Rear end of a servo motor: holds the rear bearing, encoder and power connector. Depths run rearward from the stator stack; angles are seen from the stack, connector at 90°.
- Stack 129 across flats. On radius 63.5: M5 tie bolts at 67.5° + 90°, heads 41 deep; 5 mm dowels at 22.5° and 202.5°, spring pins at 112.5° and 292.5°, all 6 proud.
- Floating 6204 bearing, 19 to 33 deep; 2 mm wave washer behind; 46.5 × 1.5 anti-creep O-ring.
- Guard sleeve, bore 56.8, reaches 22 deep. Leads run outside it to radius 58, 26 deep.
- Encoder: face 48 deep, 72 H7 register with a 72 × 1.5 O-ring round its mouth, M4 on radius 46.5 at 30° + 90°.
- Thermistor leads pass rearward, clear of a turning 16 mm coupling.
- Connector, on a 7.3 mm block and a 0.8 mm gasket: 36 square seat 66.5 above the axis, 20 deep; M3 on 27 square; 27 mm shell enters 2.7.
- Trim: M4, radius 63.5, 22.5° + 90°.
- Protective earth: M4 screw for the lead's ring terminal, radius 45 at 0°, seat 29 deep.
- Bearing load 620 N; IP65; 20,000 a year.

Many bosses and one deep cup, 20,000 times a year, call for a die casting in A380. The walls are about 4 to 5.5 mm, and the 4 mm web carries eight ribs, 3 thick and 7 high, out from the bearing's hub.

The hub is 55 across where it enters the guard sleeve, at least 0.7 clear all round, and overlaps it by 4. On the 47 × 14 seat, 620 N is about 1 MPa, so strength is no issue. Heat is: over 60 K the aluminium seat opens about 0.025 mm more than the steel ring, so a 49.4 groove holds the O-ring that stops creep.

One dowel hole is round and centres the bracket. The other is a slot and only sets the angle, so small pitch errors can't bind.

The connector's seat is cast 1 mm high and milled flat. Ledges beneath keep its M3 holes blind, so water can't follow the threads. A 28 mm ring wall round the coupling keeps the thermistor's leads off it.

The part in FreeCAD (millimetres):

```python
"""Rear bracket.

z = 0 on the stack and z runs forward, so depths are negative here; y runs toward the connector.
Stations (Z_...) are measured from the motor's mounting face, 113 in front of the bracket."""

import math
import FreeCAD as App
import Part
from FreeCAD import Vector

FRAME = 130
HOUSING_L = 37
FRONT_L = 18
STACK_L = 58
REAR_L = 41
PEDESTAL_H = 7
REAR_AF = 131.5
CORNER_R = 4
REAR_PARTING = 23
PARTING_STEP = 0.25
DIE_DRAFT = 1.25
CORE_DRAFT = 2.5
BOSS_DRAFT = 4
CAST_FILLET = 3
DIE_FILLET = 0.8
LEAD_IN = 0.5
EDGE = 0.3
Z_FRONT = -HOUSING_L
Z_STACK = Z_FRONT - FRONT_L
Z_REAR = Z_STACK - STACK_L
SLIP = 0.04
CLEAR = {2: 2.4, 3: 3.4, 4: 4.5, 5: 5.5}
PITCH = {2: 0.4, 3: 0.5, 4: 0.7, 5: 0.8}
GLAND_W = 2.1
GLAND_DEPTH = 1.15
CORNER_HOLE_R = 63.5
TIE_ANGLE = 67.5
PIN_ANGLE = 22.5
PIN_D = 5
PIN_SLOT = 0.6
PIN_LOOSE = PIN_D + SLIP
REAR_PIN_HOLE = 28
REAR_REAMED = 7.5
REAR_BEARING = (20, 47, 14, 28.6)
Z_REAR_BEARING = -146
Z_CREEP_RING = Z_REAR_BEARING + REAR_BEARING[2] / 2
REAR_WAVE = (39, 46.5, 0.46, 4, 2)
CREEP_GROOVE_D = 49.4
CREEP_GROOVE_W = 2
POWER_PLUG = (28.6, 25.4 / 18, 35, 3.2, 27, 19, 15.5, 27, 2.4, [(3.4, 3.4), (-3.4, 3.4), (-3.4, -3.4), (3.4, -3.4)], 18)  # MS3102A18-10P, whose rear shell stands 10.8 behind the flange
Z_POWER = -133
BLOCK_W = 36
BLOCK_SEAT, SEAT_STOCK, LEAD_HOLE_D, LEAD_HOLE_DEPTH, BLOCK_TAP = 66.5, 1, 28, 12.5, 5.2  # the hole takes the receptacle's rear shell
ROOM_AF = 122
ROOM_DRAFT = 1.6
REAR_WEB = 4
CORNER_BOSS_D = 9.4
LEDGE_Y, LEDGE_FROM, LEDGE_RAMP = 58.6, 11.5, 4.5
REAR_HUB_D, REAR_HUB_FROM, REAR_HOLE_D, RIB_T, RIB_H = 55, 18, 24, 3, 7
PEDESTAL_D = 80
PEDESTAL_BOSS_D = 10
REGISTER_D = 72
ENCODER_SCREW_R, ENCODER_SCREW_ANGLE, ENCODER_BOSS_D, ENCODER_TAP = 46.5, 30, 10, 8.2
EARTH_R, EARTH_BOSS_H, EARTH_TAP = 45, 8, 8.3
SENSOR_WAY_R, SENSOR_WAY_ANGLE, SENSOR_WAY_D = 31.5, 270, 6  # the thermistor's plug passes through
FENCE_D, FENCE_T, FENCE_GAP = 28, 2.4, 0.5  # a wall round the coupling keeps the thermistor's leads off it
COVER_TAP = 8

ORIGIN, X_AXIS, Z_AXIS = Vector(0, 0, 0), Vector(1, 0, 0), Vector(0, 0, 1)


def tan(degrees):
    return math.tan(math.radians(degrees))


def polar(r, degrees):
    return r * math.cos(math.radians(degrees)), r * math.sin(math.radians(degrees))


def circle_of(r, count, start=0):
    return [polar(r, start + k * 360 / count) for k in range(count)]


def square_of(spacing):
    return [(sx * spacing / 2, sy * spacing / 2) for sx, sy in ((1, 1), (-1, 1), (-1, -1), (1, -1))]


def copies(shape, places, z=0):
    return [shape.translated(Vector(x, y, z)) for x, y in places]


def spread(shape, r, count, start):
    """Copies on a circle, each turned to point outward."""
    return [shape.translated(Vector(r, 0, 0)).rotated(ORIGIN, Z_AXIS, start + k * 360 / count) for k in range(count)]


TIE_BOLTS = circle_of(CORNER_HOLE_R, 4, TIE_ANGLE)
PINS, EARTH_PINS = circle_of(CORNER_HOLE_R, 2, PIN_ANGLE), circle_of(CORNER_HOLE_R, 2, PIN_ANGLE + 90)
COVER_SCREWS = circle_of(CORNER_HOLE_R, 4, PIN_ANGLE)
ENCODER_SCREWS = circle_of(ENCODER_SCREW_R, 4, ENCODER_SCREW_ANGLE)
SENSOR_WAY = polar(SENSOR_WAY_R, SENSOR_WAY_ANGLE)
EARTH_SCREW = (EARTH_R, 0)


def outline(arcs, z=0, inset=0):
    """A closed wire of arcs (x, y, radius, from, to) joined by tangent lines.

    The angles are those of the outward normal, and a hollow arc has a negative radius."""
    rounds = []
    for x, y, radius, start, end in arcs:
        rounds.append([Vector(x, y, z) + Vector(*polar(radius - inset, a), 0) for a in (start, (start + end) / 2, end)])
    edges = []
    for here, following in zip(rounds, [*rounds[1:], rounds[0]]):
        edges.append(Part.Arc(*here).toShape())
        if (following[0] - here[2]).Length > 1e-6:
            edges.append(Part.makeLine(here[2], following[0]))
    return Part.Wire(edges)


def tapered(arcs, z, height, taper):
    """A drafted prism, which narrows away from z."""
    return Part.makeLoft([outline(arcs, z), outline(arcs, z + height, abs(height) * tan(taper))], True, True)


def tapered_block(length, width, z, height, taper):
    """A drafted block, centred on the z axis."""
    wires = []
    for level, inset in ((z, 0), (z + height, abs(height) * tan(taper))):
        x, y = length / 2 - inset, width / 2 - inset
        wires.append(Part.makePolygon([Vector(-x, -y, level), Vector(x, -y, level), Vector(x, y, level), Vector(-x, y, level), Vector(-x, -y, level)]))
    return Part.makeLoft(wires, True, True)


def turned(corners):
    """A round piece, from half its section in (radius, z)."""
    points = [Vector(r, 0, z) for r, z in corners]
    return Part.Face(Part.makePolygon([*points, points[0]])).revolve(ORIGIN, Z_AXIS, 360)


def closed(profile):
    """A turned profile, closed along the axis."""
    return [(0, profile[0][1]), *profile, (0, profile[-1][1])]


def turned_by(arcs, degrees):
    c, s = polar(1, degrees)
    return [(x * c - y * s, x * s + y * c, radius, start + degrees, end + degrees) for x, y, radius, start, end in arcs]


def octagon(across, radius):
    a = across / 2 - radius
    return [arc for k in range(8) for arc in turned_by([(a, a * tan(22.5), radius, 0, 45)], 45 * k)]


def slot(spacing, width):
    return [(spacing / 2, 0, width / 2, -90, 90), (-spacing / 2, 0, width / 2, 90, 270)]


def drilled_depth(size, depth):
    """How deep the tap drill goes for a thread of that depth."""
    return depth + 2 * PITCH[size]


def tap(size, depth):
    """A blind tapped hole that opens toward +z."""
    core, deep = (size - PITCH[size]) / 2, drilled_depth(size, depth)
    return turned([(0, 0), (size / 2, 0), (size / 2, -depth), (core, -depth), (core, -deep), (0, -deep - core / tan(70))])


def room_outline():
    """Inside a bracket: an even wall with a boss in each corner, and ledges under the connector's screws."""
    boss_x, boss_y = polar(CORNER_HOLE_R, PIN_ANGLE)
    boss_r = CORNER_BOSS_D / 2

    def wall_end(wall):
        """Centre of the fillet between a wall and its corner boss, and the angle where it meets the boss."""
        x = wall - CAST_FILLET
        reach = math.sqrt((boss_r + CAST_FILLET) ** 2 - (boss_x - x) ** 2)
        return x, boss_y - reach, math.degrees(math.atan2(reach, boss_x - x))

    ramp = math.degrees(math.atan2(ROOM_AF / 2 - LEDGE_Y, LEDGE_RAMP))
    setback = CAST_FILLET * tan(ramp / 2)
    high, low = ROOM_AF / 2 - CAST_FILLET, LEDGE_Y + CAST_FILLET
    foot, head = LEDGE_FROM + setback, LEDGE_FROM - LEDGE_RAMP - setback
    ledges = [(low, -foot, -CAST_FILLET, 0, -ramp), (high, -head, CAST_FILLET, -ramp, 0),
              (high, head, CAST_FILLET, 0, ramp), (low, foot, -CAST_FILLET, ramp, 0)]
    walls = [LEDGE_Y if k == 2 else ROOM_AF / 2 for k in range(8)]
    arcs = []
    for k in range(8):
        x, y, turn = wall_end(walls[k])
        next_turn = wall_end(walls[(k + 1) % 8])[2]
        side = [(x, -y, CAST_FILLET, -turn, 0), *(ledges if k == 2 else []), (x, y, CAST_FILLET, 0, turn),
                (boss_x, boss_y, -boss_r, turn, 45 - next_turn)]
        arcs += turned_by(side, 45 * k)
    return arcs


PIN_DRILL = PIN_D - 0.2


def pin_hole(size, reamed, depth):
    """Reamed for a pin, and drilled on to core the corner out."""
    return turned([(0, 0), (size / 2 + EDGE, 0), (size / 2, -EDGE), (size / 2, -reamed), (PIN_DRILL / 2, -reamed),
                   (PIN_DRILL / 2, -depth), (0, -depth - PIN_DRILL / 2 / tan(70))])


REAR_FLOOR = REAR_WEB - REAR_L
REAR_END = -REAR_L - PEDESTAL_H
REAR_SEAT_FLOOR = Z_REAR_BEARING - REAR_WAVE[4] - Z_REAR
REAR_SEAT = [(REAR_BEARING[1] / 2 + LEAD_IN, -REAR_HUB_FROM), (REAR_BEARING[1] / 2, -REAR_HUB_FROM - LEAD_IN), (REAR_BEARING[1] / 2, REAR_SEAT_FLOOR),
             (REAR_HOLE_D / 2, REAR_SEAT_FLOOR), (REAR_HOLE_D / 2, -REAR_L)]
CREEP_GROOVE = Z_CREEP_RING - Z_REAR - CREEP_GROOVE_W / 2
REAR_REGISTER = [(REGISTER_D / 2 + GLAND_W, REAR_END), (REGISTER_D / 2 + GLAND_W, REAR_END + GLAND_DEPTH), (REGISTER_D / 2 + 0.3, REAR_END + GLAND_DEPTH),
                 (REGISTER_D / 2, REAR_END + GLAND_DEPTH + 0.3), (REGISTER_D / 2, -REAR_L)]


def rear_bracket_casting():
    """The die casting: a ribbed cup with the bearing's hub inside and the encoder's pedestal outside."""
    # the die's halves meet in a fine step
    casting = tapered(octagon(REAR_AF - 2 * PARTING_STEP, CORNER_R), -REAR_PARTING, REAR_PARTING, DIE_DRAFT)
    shell = [tapered(octagon(REAR_AF, CORNER_R), -REAR_PARTING, REAR_PARTING - REAR_L, DIE_DRAFT)]
    side, top = BLOCK_W / 2 + LEAD_IN, BLOCK_SEAT + SEAT_STOCK  # the connector's seat, thick enough for blind screw holes
    for way in (1, -1):
        seat = tapered_block(2 * side, top - ROOM_AF / 2, -REAR_PARTING, Z_POWER - Z_REAR + REAR_PARTING + way * BLOCK_W / 2, DIE_DRAFT)
        shell.append(seat.translated(Vector(0, (top + ROOM_AF / 2) / 2, 0)))
    casting = casting.multiFuse(shell).removeSplitter()
    casting = casting.cut(tapered(room_outline(), 0, REAR_FLOOR, ROOM_DRAFT)).removeSplitter()
    casting = casting.makeFillet(DIE_FILLET, [e for e in casting.Edges if abs(e.CenterOfMass.z - REAR_FLOOR) < 0.1])

    root = REAR_HUB_D / 2 + (-REAR_HUB_FROM - REAR_FLOOR) * tan(CORE_DRAFT)  # hub, ribs and bosses
    pieces = [Part.makeCone(root, REAR_HUB_D / 2, -REAR_HUB_FROM - REAR_FLOOR, Vector(0, 0, REAR_FLOOR))]
    rib = tapered_block(CORNER_HOLE_R - REAR_BEARING[1] / 2 - 2, RIB_T, REAR_FLOOR, RIB_H, BOSS_DRAFT)
    pieces += spread(rib, (CORNER_HOLE_R + REAR_BEARING[1] / 2) / 2, 8, PIN_ANGLE)
    boss_r = ENCODER_BOSS_D / 2 - 1
    pieces += copies(Part.makeCone(boss_r, boss_r - RIB_T / 2 * tan(BOSS_DRAFT), RIB_T / 2), ENCODER_SCREWS, REAR_FLOOR)
    boss_r = ENCODER_BOSS_D / 2
    pieces += copies(Part.makeCone(boss_r, boss_r - EARTH_BOSS_H * tan(BOSS_DRAFT), EARTH_BOSS_H), [EARTH_SCREW], REAR_FLOOR)

    # the encoder's pedestal
    pieces.append(Part.makeCone(PEDESTAL_D / 2 - PEDESTAL_H * tan(BOSS_DRAFT), PEDESTAL_D / 2, PEDESTAL_H, Vector(0, 0, REAR_END)))
    boss = tapered(slot(PEDESTAL_BOSS_D, PEDESTAL_BOSS_D), -REAR_L, -PEDESTAL_H, BOSS_DRAFT)
    pieces += spread(boss, ENCODER_SCREW_R - PEDESTAL_BOSS_D / 2, 4, ENCODER_SCREW_ANGLE)
    return casting.multiFuse(pieces).removeSplitter()


def fence():
    """The wall round the coupling, which ends just short of the encoder's base."""
    top, lean = REAR_END + FENCE_GAP, (PEDESTAL_H - FENCE_GAP) * tan(BOSS_DRAFT)
    inner, outer = (FENCE_D - FENCE_T) / 2, (FENCE_D + FENCE_T) / 2
    return turned([(inner, -REAR_L), (inner + lean, top), (outer - lean, top), (outer, -REAR_L)])


bracket = rear_bracket_casting()
bracket = bracket.cut(turned(closed(REAR_SEAT)))
bracket = bracket.cut(turned(closed(REAR_REGISTER)))
bracket = bracket.fuse(fence()).removeSplitter()
bracket = bracket.cut(copies(Part.makeCylinder(CLEAR[5] / 2, REAR_L), TIE_BOLTS, -REAR_L))
bracket = bracket.cut(Part.makeCylinder(CREEP_GROOVE_D / 2, CREEP_GROOVE_W, Vector(0, 0, CREEP_GROOVE)))
for places, size in ((PINS, PIN_LOOSE), (EARTH_PINS, PIN_D)):
    bracket = bracket.cut(copies(pin_hole(size, REAR_REAMED, REAR_PIN_HOLE), places))

# the second dowel only clocks it
pin_slot = Part.Face(outline(slot(PIN_SLOT, PIN_LOOSE))).extrude(Vector(0, 0, -REAR_REAMED))
pin_slot = pin_slot.rotated(ORIGIN, Z_AXIS, PIN_ANGLE).translated(Vector(*PINS[1], 0))
bracket = bracket.cut(pin_slot).removeSplitter()

bracket = bracket.cut(Part.makeCylinder(SENSOR_WAY_D / 2, RIB_H + REAR_WEB, Vector(*SENSOR_WAY, -REAR_L)))
bracket = bracket.cut(copies(tap(4, EARTH_TAP), [EARTH_SCREW], REAR_FLOOR + EARTH_BOSS_H))
encoder_tap = tap(4, ENCODER_TAP).rotated(ORIGIN, X_AXIS, 180)  # opens toward -z
bracket = bracket.cut(copies(encoder_tap, ENCODER_SCREWS, REAR_END))
# the cover's threads run into the pin holes
bracket = bracket.cut(copies(Part.makeCylinder(4 / 2, COVER_TAP), COVER_SCREWS, -REAR_L))
bracket = bracket.cut(copies(Part.makeCylinder((4 - PITCH[4]) / 2, REAR_L), COVER_SCREWS, -REAR_L))

# the connector block's seat
z_plug = Z_POWER - Z_REAR
bracket = bracket.cut(Part.makeBox(FRAME, 2, 2 * REAR_L, Vector(-FRAME / 2, BLOCK_SEAT, z_plug - REAR_L)))
bracket = bracket.cut(Part.makeCylinder(LEAD_HOLE_D / 2, LEAD_HOLE_DEPTH, Vector(0, BLOCK_SEAT, z_plug), Vector(0, -1, 0)))
block_tap = tap(3, BLOCK_TAP).rotated(ORIGIN, X_AXIS, -90)  # opens toward +y
bracket = bracket.cut([block_tap.translated(Vector(x, BLOCK_SEAT, z_plug + z)) for x, z in square_of(POWER_PLUG[4])])

result = bracket.removeSplitter()
Part.show(result)
```
